The head closes the cylinder of a site rebar bender, guides its 32 mm rod and holds the die against 107 kN, which acts 2 mm above the rod's axis; 3,000 are needed a year. In mm from a plane 12 ahead of the cylinder's face, that face is 106 across, with a 60 bore, a 5 return port at radius 35.5 and 245°, and thirteen M8 threads on a 94 circle, every 25° to 150° either side of top; the piston stops 22 behind the plane, and seal (38 x 4.5), wiper (40 x 5), bush (42 x 8) and a 53 spring surround the rod. A 77 x 2 O-ring seals the face round bore and port. Ahead, the yoke's back rests at 51.5 and its sole slides 23.2 below the axis, with a 3.5 chamfer between them, the die (bore 36 with a 4 chamfer at its foot, height 37, key 10) stands at 207, its foot 19 below, under a cap that rests on the post 1 above the die, keyed to both and held by an M8 x 25 screw, four M6 handle screws enter faces 44 apart at 60 and 76, 51.5 below, and the ground lies 96 below.

Bar has to drop in from above, so the force returns through one beam under the axis. Its middle lies about 60 mm below the force: 107 kN × 60 mm ≈ 6.4 kN·m. That calls for a deep section with its metal at top and bottom, so both sides are pocketed 6.5 mm.

The head is drop forged in 42CrMo4, parted on its middle plane with 5° of draft, then tempered; only working faces are cut. The bar loads the 35.8 mm post 21 mm above its foot: 107 kN × 21 mm / 4,500 mm³ ≈ 500 MPa, hence the 4 mm root radius.

The 12 mm flange has no screws in its lowest 60°. There the beam narrows to 32 mm, 1 mm clear of the 13 mm screw heads. A spigot reaches 10 mm into the cylinder and stops the piston. Flange, spigot and rod bore are turned in one chucking, so they share an axis.

The model, in CadQuery:

```python
"""Head."""

import math
import cadquery as cq

AXIS_Z = 96  # the axis above the floor
PITCH = {3: 0.5, 4: 0.7, 5: 0.8, 6: 1.0, 8: 1.25, 10: 1.5}
PY = (0, 1, 0)
PZ = (0, 0, 1)
NZ = (0, 0, -1)
BARREL_D, FLANGE_T = 106, 12
FLANGE_PCD = 94
FLANGE_ANGLES = range(-150, 151, 25)
FLANGE_HOLE = 8.5
NECK_R, NECK_Y, NECK_KNEE_Y, NECK_TURNED_Y, THROAT_R = 38.5, -51, -35.5, -11, 5
BROW_R, BROW_Y, BROW_ANGLE, CHEEK_ANGLE, CHEEK_SUNK = NECK_R + 0.1, -32, 24, 20, 0.6
NOSE_Y, NOSE_R, HEEL_Y, HEEL_R = -232, 55, -13, 38
BEAM_W, KEEL_W, BEAM_EDGE_R, FORGE_DRAFT, FORGE_STOCK = 44, 32, 16, 5, 1.5
BEAM_SIDE = [(NOSE_Y, -5), (NOSE_Y, -AXIS_Z, NOSE_R), (HEEL_Y - 3, -AXIS_Z, HEEL_R), (HEEL_Y, -5)]  # y, z, radius
BEAM_HALF = [(BEAM_W / 2, NOSE_Y - 15), (BEAM_W / 2, -47, 22), (KEEL_W / 2, -34.5, 12), (KEEL_W / 2, 0)]  # its heel narrows between the lowest flange screws
BEAM_FOOT = [(-88, -80), (-88, -AXIS_Z, 5), (-52, -AXIS_Z, 5), (-52, -80)]
BED_Z, BED_UNDER_Z, BED_HALF = -23.5, -38, [(0, NOSE_Y + 0.5), (24, NOSE_Y + 2.6, 20), (36.5, -25), (0, -25)]
BED_CHAMFER, BED_CHAMFER_YS = 1.2, (-176, -62)  # along both edges of the bed
PAD_Z, PAD_W, PAD_Y, PAD_R, PAD_EDGE_R = -19, 46, -183, 5, 1
HEAD_POCKETS = [[(-215, -32), (-213, -73, 27), (-179, -73, 4), (-193.5, -32)],
                [(-169.5, -32), (-160.5, -73, 4), (-117, -73, 4), (-131.5, -32)],
                [(-111.5, -32), (-102.5, -73, 4), (-85, -73, 4), (-87, -32)]]  # their floors
POCKET_DEPTH, POCKET_DRAFT, POCKET_R = 6.5, 18, 3.5
POST_Y, POST_D, POST_PLAY, POST_THREAD, ROOT_R, PAD_FOOT_R = -207, 36, 0.2, (8, 22), 4, 3
SPRING_ROOM_D, SPRING_SEAT_Y, STOP_Y = 55, -31.5, 22  # the spigot stops the ram with the return springs clear of solid by EN 13906
WIPER_GROOVE, WIPER_MOUTH = (40, -48, 5), 37.5  # ISO 6195 A housing 32 x 40 x 5: diameter, y, width; the bore round its lip
ROD_SEAL_GROOVE = (38, -41.5, 4.5)  # the guide bush closes it
BUSH_D = 42
BUSH_Y = sum(ROD_SEAL_GROOVE[1:])
HEAD_RING_GROOVE = (76.4, 81.8, 1.5)
OIL_WAY = (24.5, 35, 3)  # from and to which radius, depth
SLOT_R = 1  # in the corners of milled slots and flats
DIE_H = 37
DIE_KEY_W = 10
DIE_KEY_H = 3
CAP_GAP = 1
CAP_Z = PAD_Z + DIE_H + CAP_GAP
POST_SLOT_H = CAP_GAP + DIE_KEY_H + SLOT_R
HOOP_Y = -31
BRACKET_T = 6
BRACKET_Z = -51.5
BRACKET_HOLES = (26, 42)
BRACKET_THREAD = (6, 11)
BRACKET_Y = HOOP_Y - BRACKET_T / 2
BORE, ROD_D = 60, 32
GROOVE_R = 0.6
GALLERY_ANGLE = 245
GALLERY_D = 5
FLANGE_PROFILE = [(NECK_R + 1, NECK_TURNED_Y), (NECK_R + 1, 0, 1), (BARREL_D / 2, 0, 1), (BARREL_D / 2, FLANGE_T - 0.4), (BARREL_D / 2 - 0.4, FLANGE_T),
                  (BORE / 2 - 0.03, FLANGE_T, GROOVE_R), (BORE / 2 - 0.03, STOP_Y - 0.8), (BORE / 2 - 0.3, STOP_Y)]
NECK_BORE = [(ROD_D / 2 + 0.25, NECK_Y - 1), (ROD_D / 2 + 0.25, ROD_SEAL_GROOVE[1]), (ROD_SEAL_GROOVE[0] / 2, ROD_SEAL_GROOVE[1], GROOVE_R), (ROD_SEAL_GROOVE[0] / 2, BUSH_Y),
             (BUSH_D / 2, BUSH_Y, GROOVE_R), (BUSH_D / 2, SPRING_SEAT_Y - 0.5), (BUSH_D / 2 + 0.3, SPRING_SEAT_Y), (SPRING_ROOM_D / 2, SPRING_SEAT_Y, 1),
             (SPRING_ROOM_D / 2, STOP_Y - 2), (SPRING_ROOM_D / 2 + 0.5, STOP_Y)]


def polar(r, angle):
    """The point (x, z) r from the axis, at an angle from the top toward +x."""
    return r * math.sin(math.radians(angle)), r * math.cos(math.radians(angle))


def both_sides(half):
    """An outline from its half on the +x side."""
    return [*half, *((-c[0], *c[1:]) for c in reversed(half))]


def outline(corners, plane="XY", origin=(0, 0, 0)):
    """The closed wire through corners (u, v) or (u, v, radius)."""
    points = [cq.Vector(c[0], c[1]) for c in corners]
    sketch = cq.Workplane(plane, origin=origin)
    for k, (corner, p) in enumerate(zip(corners, points)):
        radius = corner[2] if len(corner) > 2 else 0
        back, on = (points[k - 1] - p).normalized(), (points[(k + 1) % len(points)] - p).normalized()
        half = math.acos(max(-1, min(1, back.dot(on)))) / 2
        start, end = p + back * (radius / math.tan(half)), p + on * (radius / math.tan(half))
        sketch = sketch.lineTo(start.x, start.y) if k else sketch.moveTo(start.x, start.y)
        if radius:
            middle = p + (back + on).normalized() * (radius / math.sin(half) - radius)
            sketch = sketch.threePointArc(middle.toTuple(), end.toTuple())
    return sketch.close()


def inset(corners, by):
    """Anticlockwise corners with each edge moved inward; radii follow."""
    points, moved = [cq.Vector(c[0], c[1]) for c in corners], []
    for k, (corner, p) in enumerate(zip(corners, points)):
        a, b = (p - points[k - 1]).normalized(), (points[(k + 1) % len(points)] - p).normalized()
        turn = a.cross(b).z
        if abs(turn) > 0.5:
            q = p + (b - a) * (by / turn)
        else:
            q = p + cq.Vector(0, 0, 1).cross(a + b) * (by / (1 + a.dot(b)))
        radius = corner[2] if len(corner) > 2 else 0
        moved.append((q.x, q.y, radius and max(radius - math.copysign(1, turn) * by, 0.8)))
    return moved


def turn_y(profile):
    """Revolves a half section (r, y) about the machine's axis."""
    return outline(profile).revolve(360, (0, 0), (0, 1))


def band(inner_d, outer_d, start, length):
    """The half section of a plain ring."""
    return [(inner_d / 2, start), (outer_d / 2, start), (outer_d / 2, start + length), (inner_d / 2, start + length)]


def to_axis(profile):
    """The half section between a turned profile and the axis."""
    return [(0, profile[0][1]), *profile, (0, profile[-1][1])]


def tap(at, along, d, depth):
    """A blind coarse thread, with its core hole two and a half pitches deeper."""
    core, floor = round(d - PITCH[d], 1), depth + 2.5 * PITCH[d]
    section = [(0, 0), (d / 2, 0), (d / 2, depth), (core / 2, depth), (core / 2, floor), (0, floor + 0.3 * core)]
    plane = cq.Plane(at, PY, cq.Vector(PY).cross(cq.Vector(along)))
    return outline(section, plane).revolve(360, (0, 0), (0, 1))


def lean(height, draft=FORGE_DRAFT):
    return height * math.tan(math.radians(draft))


def drafted(side, way=1, width=BARREL_D / 2 + 7, draft=FORGE_DRAFT, start=0):
    """An anticlockwise outline (y, z) drawn out toward +x with draft; with way -1 it widens, as the die's steel does."""
    near = outline(side, "YZ", (start, 0, 0))
    far = outline(inset(side, way * lean(width, draft)), "YZ", (start + width, 0, 0))
    return cq.Workplane(obj=cq.Solid.makeLoft([near.val(), far.val()], True))


def sharp_edges(body, outward, where):
    """Selects the edges at which the faces turn outward or inward, by the place of their middle."""
    sides, found = {}, []
    solids = body.solids().vals()
    for face in body.val().Faces():
        for edge in face.Edges():
            sides.setdefault(edge, []).append(face)
    for edge, faces in sides.items():
        middle = edge.positionAt(0.5)
        if len(faces) == 2 and where(middle):
            a, b = (face.normalAt(middle) for face in faces)
            if a.dot(b) < 0.98:
                # just off the edge, square to the bisector: in the air at a ridge, in the material at a crease
                beside = middle + (a - b).normalized() * 0.01
                if outward != any(solid.isInside(beside) for solid in solids):
                    found.append(edge)
    return body.newObject(found)


def ridges(body, where):
    return sharp_edges(body, True, where)


def creases(body, where=lambda p: True):
    return sharp_edges(body, False, where)


def edges_at(body, where):
    """Selects edges by the place of their middle."""
    return body.edges().filter(lambda e: where(e.positionAt(0.5)))


BED_CORNER = cq.Vector(*BED_HALF[1][:2])
BED_SIDE = (cq.Vector(*BED_HALF[2]) - BED_CORNER).normalized()
BED_CHAMFER_PATH = [BED_CORNER + BED_SIDE * ((y - BED_CORNER.y) / BED_SIDE.y) + BED_SIDE.cross(cq.Vector(PZ)) * BED_CHAMFER + cq.Vector(0, 0, BED_Z)
                    for y in BED_CHAMFER_YS]  # beside the edge
PAD = both_sides([(PAD_W / 2, NOSE_Y - 6), (PAD_W / 2, PAD_Y, PAD_R)])
HANDLE_SCREWS = [((side * BEAM_W / 2, BRACKET_Y - along, BRACKET_Z), (-side, 0, 0)) for side in (-1, 1) for along in BRACKET_HOLES]  # on the beam's side; inward


def beam_half():
    """The beam with its rounded lower flange, and the pockets between its ribs."""
    beam = drafted(BEAM_SIDE, width=BEAM_W / 2 + 2).intersect(outline(to_axis(BEAM_HALF)).extrude(-AXIS_Z - 4))
    beam = ridges(beam, lambda p: p.x > 1 and p.z < -10).fillet(BEAM_EDGE_R)
    for floor in HEAD_POCKETS:
        pocket = drafted(floor, -1, 10, POCKET_DRAFT, BEAM_W / 2 - POCKET_DEPTH)
        beam = beam.cut(edges_at(pocket.faces("<X"), lambda p: p.z < BED_UNDER_Z).fillet(POCKET_R))
    return ridges(beam, lambda p: p.x > 1 and p.z < -33).fillet(POCKET_R)


def head_forging():
    """Drop forging, parted on the middle plane: flange, neck, pocketed beam with its bed, and the die post."""
    flange_r = BARREL_D / 2 + FORGE_STOCK
    on_pad, on_spigot, on_bed, on_flange = (FORGE_STOCK + lean(width) for width in (BEAM_W / 2, SPRING_ROOM_D / 2, NECK_R, flange_r))  # stock at the parting
    brow = [(0, NECK_Y - 15), (BROW_R - lean(BROW_Y - NECK_Y + 15, BROW_ANGLE), NECK_Y - 15), (BROW_R, BROW_Y, 14)]
    throat = drafted([(NOSE_Y - 20, PAD_Z + on_pad), (PAD_Y + 4, PAD_Z + on_pad), (PAD_Y + 14, BED_Z + on_bed), (NECK_Y - on_bed, BED_Z + on_bed, 6), (NECK_Y - on_bed, 60), (NOSE_Y - 20, 60)], -1)

    # the bed widens toward the neck, and its cheeks run up into the brow
    top = BED_Z + on_bed + 0.3
    bed = drafted([(NOSE_Y - 20, BED_UNDER_Z), (0, BED_UNDER_Z), (0, top), (PAD_Y + 50, top), (PAD_Y + 20, -10), (NOSE_Y - 20, -10)])
    cheek = outline([*brow, (BROW_R, HEEL_Y), (0, HEEL_Y)]).extrude(-37)
    bed = bed.union(cheek.translate((-CHEEK_SUNK, 0, 0)).rotate((0, 0, 0), PY, -CHEEK_ANGLE))
    bed = bed.intersect(outline(BED_HALF, origin=(0, 0, -AXIS_Z)).extrude(2 * AXIS_Z))
    bed = ridges(bed, lambda p: p.x > 15 and p.y < NECK_Y and p.z < BED_UNDER_Z + 4).fillet(2)

    # neck and spigot
    neck = turn_y([*brow, (BROW_R, FLANGE_T), (BORE / 2, STOP_Y + 6), (0, STOP_Y + 6)])
    neck = neck.intersect(drafted([(NECK_Y - 30, -70), (STOP_Y + on_spigot, -70), (STOP_Y + on_spigot, 70), (NECK_Y - 30, 70)]))
    bed = bed.union(neck)
    bed = bed.cut(turn_y([(NECK_R, FLANGE_T / 2), (NECK_R, NECK_KNEE_Y + 1.5, 4), (70, NECK_KNEE_Y - 2.5), (70, FLANGE_T / 2)]))
    bed = ridges(bed, lambda p: p.x > 26 and p.y > NECK_KNEE_Y - 1 and p.z < BED_UNDER_Z + 4).fillet(1.5)

    # flange
    flange = turn_y(band(0, 2 * flange_r, -20, 50))
    flange = flange.intersect(drafted([(-on_flange, -70), (FLANGE_T + on_flange, -70), (FLANGE_T + on_flange, 70), (-on_flange, 70)]))
    bed = bed.union(flange)
    bed = edges_at(bed, lambda p: p.x > 10 and p.y > -on_flange).fillet(3)

    foot = drafted(BEAM_FOOT, width=KEEL_W / 2).faces(">X").edges("not >Z").fillet(3)

    post = cq.Workplane("XY", origin=(0, POST_Y, BED_Z)).circle(POST_D / 2 + FORGE_STOCK).extrude(60)
    post = post.intersect(drafted([(NOSE_Y - 10, -40), (PAD_Y, -40), (PAD_Y, CAP_Z + 3), (NOSE_Y - 10, CAP_Z + 3)]))
    post = edges_at(post, lambda p: p.x > 10 and p.z > CAP_Z).fillet(3)

    forging = beam_half().union(bed)
    forging = creases(forging, lambda p: POST_Y < p.y < NECK_Y and p.z < BED_UNDER_Z + 4).fillet(2.5)
    forging = forging.union(foot).cut(throat).union(post)
    forging = creases(forging, lambda p: p.y < PAD_Y and p.z > PAD_Z).fillet(3)
    return forging.mirror("YZ", union=True)


post_r = (POST_D - POST_PLAY) / 2

# all above the bed but the pad and its post
above_bed = outline([(NOSE_Y - 5, BED_Z), (NECK_Y, BED_Z, THROAT_R), (NECK_Y, 50), (NOSE_Y - 5, 50)], "YZ", (-50, 0, 0)).extrude(100)
above_bed = above_bed.cut(outline(PAD, origin=(0, 0, BED_Z)).extrude(PAD_Z - BED_Z))
above_bed = creases(above_bed).fillet(PAD_EDGE_R)
above_bed = edges_at(above_bed.faces("<Z"), lambda p: abs(p.x) < PAD_W and NOSE_Y < p.y < PAD_Y + 1).fillet(PAD_FOOT_R)
root = [(0, BED_Z), (post_r + ROOT_R + 0.05, BED_Z), (post_r + ROOT_R + 0.05, PAD_Z), (post_r, PAD_Z, ROOT_R), (post_r, CAP_Z - 1), (post_r - 1, CAP_Z), (0, CAP_Z)]
above_bed = above_bed.cut(outline(root, "XZ", (0, POST_Y, 0)).revolve(360, (0, 0), (0, 1)))

# the bed's chamfers run out at both ends
start, end = BED_CHAMFER_PATH
run = (end - start).Length
chamfers = (
    cq.Workplane(cq.Plane((start + end) * 0.5 - cq.Vector(0, 0, 1.5 * BED_CHAMFER), BED_SIDE, PZ))
    .slot2D(run + BED_CHAMFER, BED_CHAMFER)
    .workplane(offset=2 * BED_CHAMFER)
    .slot2D(run + 5 * BED_CHAMFER, 5 * BED_CHAMFER)
    .loft(ruled=True)
    .mirror("YZ", union=True)
)

head = head_forging().cut(above_bed).cut(chamfers)
head = head.cut(turn_y([*FLANGE_PROFILE, (0, STOP_Y), (0, 40), (60, 40), (60, NECK_TURNED_Y)]))
key_slot = both_sides([(DIE_KEY_W / 2, -POST_SLOT_H, SLOT_R), (DIE_KEY_W / 2, 0)])
head = head.cut(outline(key_slot, "YZ", (-POST_D, POST_Y, CAP_Z)).extrude(2 * POST_D))
head = head.cut(tap((0, POST_Y, CAP_Z), NZ, *POST_THREAD))

# rod bore with the seats of wiper, seal and bush, spring room and the oil way from there to the gallery
head = head.cut(turn_y(to_axis(NECK_BORE)))
head = head.cut(turn_y(band(0, *WIPER_GROOVE)))
head = head.cut(turn_y(band(0, WIPER_MOUTH, NECK_Y - 1, WIPER_GROOVE[1] - NECK_Y + 1)))
inside, outside, depth = HEAD_RING_GROOVE
head = head.cut(turn_y(band(inside, outside, FLANGE_T - depth, depth)))
oil_way = (
    cq.Workplane("XZ", origin=(0, FLANGE_T - OIL_WAY[2], 0))
    .pushPoints([polar(sum(OIL_WAY[:2]) / 2, GALLERY_ANGLE)])
    .slot2D(OIL_WAY[1] - OIL_WAY[0] + GALLERY_D, GALLERY_D, 90 - GALLERY_ANGLE)
    .extrude(-STOP_Y)
    .faces("<Y").edges().fillet(SLOT_R)
)
head = head.cut(oil_way)

flange_holes = (
    cq.Workplane("XZ")
    .pushPoints([polar(FLANGE_PCD / 2, a) for a in FLANGE_ANGLES])
    .circle(FLANGE_HOLE / 2)
    .extrude(-FLANGE_T)
)
head = head.cut(flange_holes)
for place, inward in HANDLE_SCREWS:
    head = head.cut(tap(place, inward, *BRACKET_THREAD))

result = head
```
